At the outer end of an actuator's hollow rod, one piece must carry the load on an M20 x 1.5 male thread, close the rod, and lead grease from an M8 x 1 fitting with a 13 mm seat into the gap between the rod and a tube inside it. The datum is the rod's end face, 39 mm across: behind it lie a 33.4 mm mouth 7 mm deep, an M33 x 1.5 thread to 19 mm, and from 20.6 mm the inner tube, 28 mm bore and 30 outside, whose inside must stay free of grease; a 12 mm screw tip can come within 26.6 mm. Rod seals of 40 mm are pushed on over it, it sees 7,784 N both ways, tightening takes 80 N m, and machines are hosed daily. Number a year: 500.

Hosing calls for stainless, and the load is modest: the thread's 17.7 mm relief sees 7,784 / 246 mm² = 32 MPa. So it is 316 bar, with both threads turned, and flats and port milled.

- The collar is 39 mm, under the rod's size, so seals pass its 34 mm spanner flats unharmed. It is 19 mm long, and the M20 stud stands 50 mm beyond.
- A 33.36 mm pilot centres the rod. The relief behind it, 31 mm across, also holds a 1.5 mm O-ring against the mouth.
- A 27.7 mm plug enters the inner tube with a second O-ring, which keeps grease out of it.
- Grease goes in at the port, back along a drilled passage, and out through a 3 mm hole in the neck ahead of the inner tube. An M5 thread takes a screw that shuts the passage's rear end.
- The back ends at 26 mm. A recess 20 mm wide and 1 deep leaves 1.6 mm to the screw's tip.

The model, in CadQuery:

```python
"""Rod end. z = 0 is the shoulder that meets the rod's end face; z points outward, so depths into the rod are negative."""

import math
import cadquery as cq

PILOT_SLIP = 0.04  # the pilot in the rod's mouth, on the diameter
EDGE = 0.5  # lead-in chamfer
M5 = (5, 0.8)
ROD_D = 40
COLLAR_L = 19
COLLAR_D = 39
FLATS, FLATS_FROM = 34, 2
STUD, STUD_L = (20, 1.5), 50  # M20 x 1.5 to ISO 261
STUD_RELIEF_D, STUD_RELIEF, STUD_CHAMFER = 17.7, 4, 1.5
NIPPLE, NIPPLE_AT, NIPPLE_SEAT_D, NIPPLE_SEAT = (8, 1), 11, 14, 18.7
NIPPLE_TAP = 7.5
FRONT_THREAD = (33, 1.5)
TUBE_THREAD_L = 16
FRONT_MOUTH_D = 33.4
TUBE_PILOT_L = 3.5
RELIEF_W = 3
FRONT_RELIEF_D = 31
THREAD_CHAMFER = 1
NECK_L, PLUG_NECK_D, PLUG_D, PLUG_L = 4, 29.5, 27.7, 6  # the neck ahead of the inner tube, and the plug inside it
PLUG_GROOVE_D, PLUG_GROOVE_W = 25.6, 2
GREASE_WAY = 3
STOPPER_TAP = 6.5
TIP_ROOM_D, TIP_ROOM = 20, 1  # keeps the rod end off the screw's tip at its nearest
ROD_END_BACK = TUBE_THREAD_L + NECK_L + PLUG_L


def section(*corners):
    """The half section of a round piece about Z, from its corners: (diameter, z) or (diameter, z, chamfer)."""
    points = [cq.Vector(d / 2, z) for d, z, *_ in corners]
    outline = []
    for i, (_, _, *broken) in enumerate(corners):
        if broken:
            for neighbour in (points[i - 1], points[(i + 1) % len(points)]):
                outline.append(points[i] + (neighbour - points[i]).normalized() * broken[0])
        else:
            outline.append(points[i])
    return cq.Workplane("XZ").polyline([(p.x, p.y) for p in outline]).close()


def drill_depth(thread, deep):
    """A blind hole is drilled three pitches past its thread."""
    return deep + 3 * thread[1]


def blind_hole(d, deep):
    """A drilled hole from z = 0 down, with the point of a 140 degree drill."""
    point = d / 2 * math.tan(math.radians(20))
    return section((0, 0), (d, 0), (d, -deep), (0, -deep - point)).revolve(360, (0, 0), (0, 1))


def tapped_hole(thread, deep, drilled=None):
    """A blind tapped hole from z = 0 down: countersink, thread, and the rest of the core hole."""
    d, pitch = thread
    sink = 0.05 * d
    return (
        section((0, 0), (d + 2 * sink, 0), (d, -sink), (d, -deep), (0, -deep))
        .revolve(360, (0, 0), (0, 1))
        .union(blind_hole(d - pitch, drilled or drill_depth(thread, deep)))
    )


pilot, tip, neck, relief = FRONT_MOUTH_D - PILOT_SLIP, COLLAR_L + STUD_L, -TUBE_THREAD_L - NECK_L, -TUBE_PILOT_L - RELIEF_W
groove, floor = neck - (PLUG_L - PLUG_GROOVE_W) / 2, TIP_ROOM - ROD_END_BACK
end = section(
    (0, tip), (STUD[0], tip, STUD_CHAMFER), (STUD[0], COLLAR_L + STUD_RELIEF), (STUD_RELIEF_D, COLLAR_L + STUD_RELIEF), (STUD_RELIEF_D, COLLAR_L),
    (COLLAR_D, COLLAR_L, EDGE), (COLLAR_D, 0, 0.1), (pilot, 0), (pilot, -TUBE_PILOT_L, 0.15), (FRONT_RELIEF_D, -TUBE_PILOT_L), (FRONT_RELIEF_D, relief),
    (FRONT_THREAD[0], relief), (FRONT_THREAD[0], -TUBE_THREAD_L, THREAD_CHAMFER), (PLUG_NECK_D, -TUBE_THREAD_L), (PLUG_NECK_D, neck), (PLUG_D, neck),
    (PLUG_D, groove), (PLUG_GROOVE_D, groove), (PLUG_GROOVE_D, groove - PLUG_GROOVE_W), (PLUG_D, groove - PLUG_GROOVE_W), (PLUG_D, -ROD_END_BACK, EDGE),
    (TIP_ROOM_D, -ROD_END_BACK), (TIP_ROOM_D, floor), (0, floor),
).revolve(360, (0, 0), (0, 1))

# spanner flats
end = end.cut(
    cq.Workplane("XY", origin=(0, 0, FLATS_FROM))
    .rarray(FLATS + ROD_D, 1, 2, 1)
    .rect(ROD_D, ROD_D)
    .extrude(COLLAR_L - FLATS_FROM)
)

# grease port
seat = cq.Workplane("XY").circle(NIPPLE_SEAT_D / 2).extrude(ROD_D)
for tool in (seat, tapped_hole(NIPPLE, NIPPLE_TAP), blind_hole(GREASE_WAY, NIPPLE_SEAT)):
    end = end.cut(tool.rotate((0, 0, 0), (1, 0, 0), -90).translate((0, NIPPLE_SEAT, NIPPLE_AT)))

# connecting passage, shut by a plug
end = end.cut(
    tapped_hole(M5, STOPPER_TAP, ROD_END_BACK + NIPPLE_AT + 1)
    .rotate((0, 0, 0), (1, 0, 0), 180)
    .translate((0, 0, floor))
)

# outlet to the gap between the tubes
end = end.cut(
    cq.Workplane("XZ", origin=(0, 0, neck + NECK_L / 2)).circle(GREASE_WAY / 2).extrude(-ROD_D)
)

result = end
```
